Background: three folding tools share one axle in a pocket tool and are held at any angle by friction. When one is swung out, the others must stay where they are. This piece separates the tools.

Requirements, measured from the axle's centre:
- The axle is 5.8 mm round with two flats 5.0 mm apart, and can't turn.
- The tools' curled eyes bear on it with flat or round sides. The middle of the bearing line lies at a radius of 4.5 mm for the smallest and 5.9 mm for the largest.
- The side plates end at a radius of 6.2 mm; nothing should show beyond them.
- Clamping force about 75 N, with slow rubbing on both faces.
- Height is scarce: no more than 0.8 mm each.
- It gets rain and a little oil.
- Twelve go into each tool, so 1,200,000 are needed a year.

A plain ring would turn with one tool and drag the next, so the hole has flats, 5.1 mm apart, that key on the axle. It can then turn only about 2 degrees each way, and each tool rubs against something that stands still.

The 12 mm diameter just covers the middle of the largest eye's bearing line, at 5.9 mm, and stays 0.2 mm inside the plates' ends.

At more than a million a year it has to be a single press stroke: the hole is pierced and the rim blanked in one compound die, then the edges are tumbled. Hard 301 stainless strip resists both rubbing and rust without a coating that could wear off. It is 0.5 mm thick, which saves height in a stack that holds several of them.

The model, in OpenSCAD:

```openscad
// Washer.

$fn = 96;

SLEEVE_D = 5.8;
FLATS = 5;         // two flats key the axle to the side plates, and the washers to the axle
KEYED_PLAY = 0.1;
WASHER_D = 12;
WASHER_T = 0.5;

eps = 0.01;

// The axle's section, or with play the hole that keys on it.
module flatted(play = 0) {
    intersection() {
        circle(d = SLEEVE_D + play);
        square([2 * SLEEVE_D, FLATS + play], center = true);
    }
}

module washer() {
    difference() {
        cylinder(d = WASHER_D, h = WASHER_T);
        translate([0, 0, -eps])
            linear_extrude(height = WASHER_T + 2 * eps)
                flatted(KEYED_PLAY);
    }
}

washer();
```
